Each of a delta robot's three arms is turned by a geared motor that hangs under a flat hub. This part carries one of them. Distances run from the shoulder axis and from the arm's mid-plane.

- Hub: level face 68 mm above the axis. M6 screws come down 30 mm to each side, and 5 mm dowels locate 14 mm to each side, all 24 mm from the mid-plane. The screws reach 13 mm below the face.
- Reducer: front face 34 mm from the mid-plane; 50 mm pilot, 6 mm long; four M5 threads on a 70 mm circle, at 45°.
- The arm turns within 8 mm of its mid-plane and must stay clear.
- A 4 mm gauge pin, parallel to the axis and 34 mm out at its level, fixes the arm for zeroing.
- Loads: 50 N m about the axis; a 2.5 kg drive, centred 90 mm behind the hub's screws.
- 600 a year.

The reducer's seat must be square to the hub's face, or the arm swings out of its plane. So the bracket is milled from aluminium flat bar: the 50 mm seat is bored with its face, and the top is milled and drilled square to it.

It is a plate 80 mm wide, 108 high and 20 thick. Its front lies 14 mm from the arm's mid-plane, 6 mm clear of the arm. The reducer's M5 heads are sunk 6 mm, so nothing stands out toward the arm.

The 50 N m tries to tip the bracket about one top edge. The far M6 screw is 70 mm from that edge and takes 50 / 0.07 = 710 N, little for M6. The drive's weight adds 2.2 N m across the 20 mm thickness. The threads are 15 mm deep.

Two pressed dowels let a drive be changed without losing its place. The gauge pin has a reamed 4 mm hole, 8 mm deep. The model also has an M4 thread, 8 mm deep, in the reducer's side, 52 mm above the axis. Nothing in the robot screws into it, so it can be left out.

The model, in build123d:

```python
"""Drive bracket. z is the shoulder axis, from the arm's mid-plane toward the reducer; x runs out along the level arm.

The hub is at +y, so y is up as mounted, and UP and DOWN here run along the shoulder axis.
"""

from collections import namedtuple
from math import cos, radians, sin, tan
from build123d import *

UP = (0, 0, 1)
DOWN = (0, 0, -1)
FRONT = (0, -1, 0)
SIDES = (-1, 1)
PITCH = {2: 0.4, 3: 0.5, 4: 0.7, 5: 0.8, 6: 1.0}
CLEARANCE = {2: 2.4, 3: 3.4, 4: 4.5, 5: 5.5, 6: 6.6}  # ISO 273 medium
COUNTERBORE = {2: 4.4, 3: 6.5, 4: 8, 5: 9.5, 6: 11}
DRILL_POINT = 118
TAP_RUNOUT, REAM_STOCK, REAM_RUNOUT, LEAD_IN = 3, 0.2, 0.6, 0.4  # pitches; then millimetres
TIGHT = 0.02
Bore = namedtuple("Bore", "kind at along d depth blind mouth sunk")


def counterbored(spots, along, size, depth, sunk):
    return [Bore("drill", at, along, CLEARANCE[size], depth, False, COUNTERBORE[size], sunk) for at in spots]


def tapped(spots, along, size, depth, blind=True):
    return [Bore("tap", at, along, size, depth, blind, 0, 0) for at in spots]


def reamed(spots, along, d, depth, blind=True):
    return [Bore("ream", at, along, d, depth, blind, round(d + 2 * LEAD_IN, 1), 0) for at in spots]


def level(spots, z):
    """Points (x, y) at the height z."""
    return [(x, y, z) for x, y in spots]


def circle(radius, angles):
    return [(radius * cos(radians(a)), radius * sin(radians(a))) for a in angles]


PLATE_Z = 530
SHOULDER_Z = 440
HUB_T = 22
HUB_Z = PLATE_Z - HUB_T
BRACKET_W, BRACKET_Z, BRACKET_CORNER = 80, (14, 34), 8
BRACKET_TOP = HUB_Z - SHOULDER_Z
BRACKET_MID = sum(BRACKET_Z) / 2
BRACKET_SCREW_X = 30
BRACKET_DOWEL_X = 14
BRACKET_TAP = (-5, 52)
MASTER_X, MASTER_D = 34, 4  # a gauge pin through arm and bracket holds the arm level while its encoder is zeroed
SERVO_PILOT = 50
SERVO_CIRCLE = 70
SERVO_SPOTS = circle(SERVO_CIRCLE / 2, (45, 135, 225, 315))
BRACKET_FLANGE_HOLES = counterbored(level(SERVO_SPOTS, BRACKET_Z[0]), UP, 5, BRACKET_Z[1] - BRACKET_Z[0], 6)
BRACKET_HOLES = BRACKET_FLANGE_HOLES + tapped([(s * BRACKET_SCREW_X, BRACKET_TOP, BRACKET_MID) for s in SIDES], FRONT, 6, 15) + reamed([(s * BRACKET_DOWEL_X, BRACKET_TOP, BRACKET_MID) for s in SIDES], FRONT, 5 - TIGHT, 8)
BRACKET_HOLES += reamed([(MASTER_X, 0, BRACKET_Z[0])], UP, MASTER_D, 8) + tapped([(*BRACKET_TAP, BRACKET_Z[1])], DOWN, 4, 8)


def outline(points):
    """A face from its corners, (x, y) or (x, y, radius)."""
    spots, ends = [Vector(p[0], p[1]) for p in points], []
    for k, p in enumerate(points):
        here, radius = spots[k], p[2] if len(p) > 2 else 0
        a, b = (spots[k - 1] - here).normalized(), (spots[(k + 1) % len(spots)] - here).normalized()
        half = radians(a.get_angle(b)) / 2
        reach = radius / tan(half)
        ends.append((here + a * reach, here + (a + b).normalized() * (radius / sin(half) - radius) if radius else None, here + b * reach))
    edges = []
    for (start, middle, end), following in zip(ends, ends[1:] + ends[:1]):
        edges += [Edge.make_three_point_arc(start, middle, end)] if middle is not None else []
        edges += [Edge.make_line(end, following[0])] if (end - following[0]).length > 1e-6 else []
    face = Face(Wire(edges))
    return face if face.normal_at().Z > 0 else -face


def pilot(hole):
    """Diameter and depth of the drill that goes first."""
    if hole.kind == "tap":
        return round(hole.d - PITCH[hole.d], 2), hole.depth + TAP_RUNOUT * PITCH[hole.d] * hole.blind
    if hole.kind == "ream":
        return round(hole.d - REAM_STOCK, 1) if hole.d <= 13 else hole.d - 0.25, hole.depth + REAM_RUNOUT * hole.blind
    return hole.d, hole.depth


def bore(holes):
    """Cuts a table of holes into the part being built."""
    cutters = []
    for hole in holes:
        r, (first, deep) = hole.d / 2, pilot(hole)
        side = [(hole.mouth / 2, 0), *([(hole.mouth / 2, hole.sunk), (r, hole.sunk)] if hole.sunk else [(r, hole.mouth / 2 - r)])] if hole.mouth else [(r, 0)]
        side += [(r, hole.depth)] + ([(first / 2, hole.depth), (first / 2, deep)] if deep > hole.depth else [])
        tip = deep + first / 2 / tan(radians(DRILL_POINT / 2)) * hole.blind
        section = Face(Wire.make_polygon([(x, 0, z) for x, z in [(0, 0), *side, (0, tip)]]))
        cutters.append(Plane(hole.at, z_dir=hole.along) * Solid.revolve(section, 360, Axis.Z))
    add(cutters, mode=Mode.SUBTRACT)


def bracket_outline():
    w, c = BRACKET_W / 2, BRACKET_CORNER
    return outline([(-w, BRACKET_TOP), (-w, c - w), (c - w, -w), (w - c, -w), (w, c - w), (w, BRACKET_TOP)])


with BuildPart() as part:
    with BuildSketch(Plane.XY.offset(BRACKET_Z[0])):
        add(bracket_outline())
        Circle(SERVO_PILOT / 2, mode=Mode.SUBTRACT)  # H7, for the reducer's pilot
    extrude(amount=BRACKET_Z[1] - BRACKET_Z[0])
    chamfer(part.edges().filter_by(GeomType.CIRCLE).sort_by(Axis.Z)[-1], LEAD_IN)
    bore(BRACKET_HOLES)

result = part.part
```
